Please design the neck that carries the wick on a miner's lamp and through which its oil pot is filled. Heights are from the top of the pot cover, a 1 mm steel sheet.

The cover has a 24.1 mm hole with a flat 10.05 mm from its centre. Opposite the flat, 8 mm from the axis, a guide tube comes up from below. It is 4 mm thick, reduced to 3 mm where it passes through you, and its shoulder should bear under your foot, 2 mm below the datum.

The wick holder's flange, 23.6 by 2.2 mm, must sit 5.5 mm up. A keep ring with an M25x1 male thread, 5 mm long, clamps it. The holder's 7.6 mm tail hangs into the pot. A notch in the flange ends 4.2 mm from the axis and must overlap the filler hole by 0.8 mm as a vent.

A ring with a 43 mm bore passes down over the neck. Expect oil and about 90 °C. We need 3,000 a year.

The neck has to be oil-tight on the cover and hold three things in line: holder, keep ring and guide tube. It is free-cutting brass, C360, turned from bar and soft-soldered to the cover.

A 24 mm spigot, 2 mm long, drops into the cover's hole. Its flat, 10 mm from the axis, sets the angle, so the 3.1 mm guide hole lands over the tube below. Flat and hole are cut in one set-up to keep them true to each other.

The filler hole is 10 mm. Its edge is then 5 mm from the axis, which gives the notch its 0.8 mm of vent and leaves 1.2 mm round the holder's tail.

Above the ledge the bore is threaded M25x1 up to the top at 13 mm, enough for the whole of the keep ring's thread. The 28 mm body leaves 1.5 mm of wall there, and a 30 mm bead thickens the mouth to 2.5 mm. Both pass easily through the 43 mm ring.

The model, in CadQuery:

```python
"""Burner neck."""

import cadquery as cq

PLAY = 0.05
KEEP_THREAD = 25
MOUTH = 0.2
NECK_D, NECK_BEAD_D, NECK_BEAD_H, NECK_H = 28, 30, 3, 13
NECK_SPIGOT_D, NECK_SPIGOT_L, NECK_FLAT, FILLER_D, LEDGE = 24, 2, 10, 10, 5.5
PRICKER_X = 8
GUIDE_END_D = 3

under = NECK_H - NECK_BEAD_H
bead = (
    cq.Workplane("XY", origin=(0, 0, under))
    .circle(NECK_BEAD_D / 2)
    .extrude(NECK_BEAD_H)
    .edges("%CIRCLE")
    .fillet(0.8)
)
spigot_flat = (
    cq.Workplane("XY")
    .box(NECK_D, NECK_D, NECK_SPIGOT_L, centered=(False, True, False))
    .translate((-NECK_FLAT - NECK_D, 0, -NECK_SPIGOT_L))
)

neck = (
    cq.Workplane("XY")
    .circle(NECK_D / 2)
    .extrude(under)
    .faces("<Z")
    .workplane()
    .circle(NECK_SPIGOT_D / 2)
    .extrude(NECK_SPIGOT_L)
    .union(bead)
    .faces(">Z")
    .workplane(origin=(0, 0, 0))
    .cboreHole(FILLER_D, KEEP_THREAD, NECK_H - LEDGE)
    .faces(">Z")
    .edges(cq.selectors.RadiusNthSelector(0))
    .chamfer(MOUTH)
    .cut(spigot_flat)
    .faces(">Z")
    .workplane(origin=(PRICKER_X, 0, 0))
    .hole(GUIDE_END_D + 2 * PLAY)
)

result = neck
```
